Between a shaker's drive and its removable tray lies a flat support, which also keeps drips out of the housing below. Positions are from its centre.

- It stands on three M3 standoffs on a 15 mm radius, at 90°, 210° and 330°.
- Those pass through 13 mm ports in the housing. The support circles at 2 mm radius and must cover the ports throughout.
- Four rubber grommets, made for an 8 mm hole in a 1.5 mm panel, sit at (±34, ±18) and hold the tray.
- The tray's skirt surrounds it, 85 × 55 mm inside with 14.5 mm corners.
- Pulling the tray off takes up to 40 N.
- It moves at 3.2 g, so keep it light. It gets wet and is wiped with 70% ethanol.
- Quantity: 3,000 a year.

The grommets fix the thickness at 1.5 mm, so the question is whether a flat sheet that thin is stiff enough. When the tray is pulled off, about 20 N acts on each end, 21 mm outside the standoffs. Across the 54 mm width that is about 21 MPa, far below what 5052-H32 bears. Reckoned as a beam resting on the standoffs, the sheet lifts by about 0.2 mm at the grommets, and springs back once the tray is off. No folds or ribs are needed.

Aluminium keeps it at about 17 g, where steel would add some 32 g to the moving mass. It is laser-cut, deburred so that the hole edges do not cut the grommets, and anodised against wet and ethanol.

The outline is 84 × 54 mm with 14 mm corners, 0.5 mm inside the skirt. The ports reach 21.5 mm from the centre, and the long edges lie 27 mm out. With the 2 mm swing, the edge still overhangs them by 3.5 mm. Three 3.4 mm holes take the standoff screws, and four 8 mm holes the grommets.

The part in OpenSCAD (millimetres):

```openscad
// Platform.

$fn = 96;

CLEAR_3 = 3.4;
STANDOFFS = [for (a = [90, 210, 330]) 15 * [cos(a), sin(a)]];
PLATFORM_L = 84;
PLATFORM_W = 54;
PLATFORM_R = 14;
PLATFORM_T = 1.5;
PEGS = [for (x = [-34, 34], y = [-18, 18]) [x, y]];
GROMMET_HOLE = 8;

module platform_outline() {
    offset(r = PLATFORM_R)
        square([PLATFORM_L - 2 * PLATFORM_R, PLATFORM_W - 2 * PLATFORM_R], center = true);
}

module holes(places, d) {
    for (p = places)
        translate(p) circle(d = d);
}

module platform() {
    linear_extrude(PLATFORM_T)
        difference() {
            platform_outline();
            holes(PEGS, GROMMET_HOLE);
            holes(STANDOFFS, CLEAR_3);
        }
}

platform();
```
